The load disc of a machine skate turns on a pin that passes down through the deck. This part keeps the disc from lifting off.
- The pin is 49.8 mm in diameter. Its end stands 0.5 mm below the deck's underside and has an M8 thread, 19 mm deep.
- The pin runs in a bronze bush of 60 mm outside diameter, pressed into the deck and flush with its underside.
- A second plate under the deck leaves a round opening of 72 mm, 20 mm deep.
- Motor cables lie loose in the space below, so nothing may catch them.
- Load: 2.4 kN if the skate is ever lifted by its disc. Otherwise the part turns with the pin and touches nothing.
- Dry, indoors; 300 a year.

To hold the disc safely, the washer must reach past the bush and under the deck itself; otherwise a pull could drag the bush out. At 68 mm it overlaps the deck by 4 mm all round, and still has 2 mm of room in the 72 mm opening.

It is 6 mm thick. In a lift the deck presses the rim down and only the screw's head holds the middle up, so the washer bends about the head. For a flat ring loaded at 64 mm diameter and held at 13 mm, 2.4 x 2400 N / (6 mm)² gives some 160 MPa at the hole. Free-cutting bar of this size yields at about 240 MPa, so the washer holds 1.5 times over. The thickness also takes the full countersink of an M8 screw, so the head lies flush and cannot catch a cable.

The part is round with one hole, so it is turned from free-cutting bar, with 0.5 mm chamfers on both edges. It clamps flat against the pin's end, and the 0.5 mm by which the pin stands proud becomes the running gap under the deck.

The part in build123d (millimetres):

```python
"""Pivot washer, drawn upside down: z = 0 is the face against the pin's end, and z points down in the skate."""

from build123d import *

WASHER_T = 6
PIVOT_WASHER_D = 68
CLEAR = {3: 3.4, 4: 4.5, 5: 5.5, 6: 6.6, 8: 9, 10: 11, 12: 13.5}
SUNK_HEAD_D = 17.92


def section(*points):
    """Half the section of a round piece, from (radius, height) corners; a third number breaks that corner."""
    corners = []
    for before, corner, after in zip(points[-1:] + points[:-1], points, points[1:] + points[:1]):
        here = Vector(*corner[:2])
        corners += [here + (Vector(*p[:2]) - here).normalized() * corner[2] for p in (before, after)] if corner[2:] else [here]
    return Plane.XZ * Face(Wire.make_polygon(corners))


outside = PIVOT_WASHER_D

with BuildPart() as washer:
    revolve(section((0, 0), (outside / 2, 0, 0.5), (outside / 2, WASHER_T, 0.5), (0, WASHER_T)), Axis.Z)
    with Locations((0, 0, WASHER_T)):
        CounterSinkHole(CLEAR[8] / 2, SUNK_HEAD_D / 2, counter_sink_angle=90)

result = washer.part
```
